Fingers that reach into the scanner slot of our store robot must not touch a turning tyre. Design the shield for the inner side of a drive wheel; 60 a year.

Datum: the floor under the axle; x outward from the robot's middle. The tyre is 150 mm across and spans x = 170 to 210, axle 75 up. Its arm ends at x = 160 in a face 64 mm square round the axle, and a 24 mm hub joins the two. Between hub and rim the wheel is dished 14 mm deep, out to 55 mm from the axle. The hub moves 10 mm down, 1 up and about 1 fore and aft. Drive and wheel are already in place when this part goes in from above.

Two posts, 16 mm square, stand at x = 184, 90 ahead of and behind the axle, between plates at heights 30 and 166. They have M4 threads at heights 58 and 138, open on the faces away from the wheel. An outer cover begins at x = 212. Fore-and-aft pushes rack the posts; this part should hold them square against 50 N.

A single channel does both jobs, with a strip across the foot of its slot: its back stands between arm and tyre, and its two flanges screw to the posts.

There are only 10 mm between arm and rim. With 2 mm sheet the back lies at x = 163 to 165, which leaves 3 to the arm and 5 to the rim. Aluminium 5052 takes the two bends at an inside radius of 2. The flanges lie on the outer faces of the posts, 196 mm apart, and run out to x = 211, 1 short of the cover, so little is left for a finger to enter.

The back has a slot 32 mm wide, open at the bottom and round at the top, 100 above the floor. So the channel drops over the hub with the wheel in place. At rest 4 mm are free on each side of it, and about 3 at full droop.

An open slot would let a finger through to the turning wheel: the arm's end covers it only down to 43 mm, which leaves a hole 13 mm high and 32 wide over the plate at 30. So the back has two M3 threads at height 38, 21 ahead of and behind the axle. They hold a strip of the same sheet, 52 x 14 x 2 mm with two 3.4 mm holes 42 apart, across the slot's foot. It reaches from 31 to 45, which is 2 above the lower edge of the arm's end at rest and 8 under the hub at its lowest. The strip goes on the wheel's side with M3 x 4 screws, and the wheel is drawn off for that; its corners stay within 52 mm of the axle, so they clear the wheel in its dish.

The sheet runs from 31 to 161 mm in height. Two screws in each post, 80 apart, make it a shear panel that keeps the posts square.

The model, in CadQuery:

```python
"""Wheel guard."""

import cadquery as cq

COVER_IN = 212
FLOOR_Z = 25
FLOOR_T = 5
FLOOR_TOP = FLOOR_Z + FLOOR_T
DECK_Z = 166
POST = 16
DECK_POST_X = 184
DECK_POST_Y = 90
GUARD_X, GUARD_T, GUARD_Z, GUARD_SLOT, GUARD_SCREW = 165, 2, (FLOOR_TOP + 1, DECK_Z - 5), (32, 100), 28
CLEAR = {3: 3.4, 4: 4.5, 5: 5.5, 6: 6.6, 8: 9}

GUARD_HALF = DECK_POST_Y + POST / 2
GUARD_HEIGHTS = (FLOOR_TOP + GUARD_SCREW, DECK_Z - GUARD_SCREW)
FOOT_THREADS = [(y, 38) for y in (-21, 21)]  # y and z; they hold the strip across the slot's foot


def make_wheel_guard():
    """With the wheel cover, and a separate strip 52 x 14 x 2 screwed across the foot of its slot, it shuts a drive wheel off from the scanner slot, and it holds two deck posts square."""
    out, (wide, top) = COVER_IN - 1, GUARD_SLOT
    height = GUARD_Z[1] - GUARD_Z[0]
    inside = (
        cq.Workplane("XY", origin=(GUARD_X, 0, GUARD_Z[0]))
        .box(out - GUARD_X, 2 * GUARD_HALF, height, centered=(False, True, False))
        .edges("|Z and <X")
        .fillet(GUARD_T)
    )
    guard = (
        cq.Workplane("XY", origin=(GUARD_X - GUARD_T, 0, GUARD_Z[0]))
        .box(out - GUARD_X + GUARD_T, 2 * (GUARD_HALF + GUARD_T), height, centered=(False, True, False))
        .edges("|Z and <X")
        .fillet(2 * GUARD_T)
        .cut(inside)
    )
    web = cq.Workplane("YZ", origin=(GUARD_X, 0, 0))
    slot = web.slot2D(2 * top, wide, 90).extrude(-GUARD_T)
    post_holes = (
        cq.Workplane("XZ")
        .pushPoints([(DECK_POST_X, z) for z in GUARD_HEIGHTS])
        .circle(CLEAR[4] / 2)
        .extrude(GUARD_HALF + GUARD_T, both=True)
    )
    threads = web.pushPoints(FOOT_THREADS).circle(3 / 2).extrude(-GUARD_T)  # M3 threads
    return guard.cut(slot).cut(post_holes).cut(threads)


result = make_wheel_guard()
```
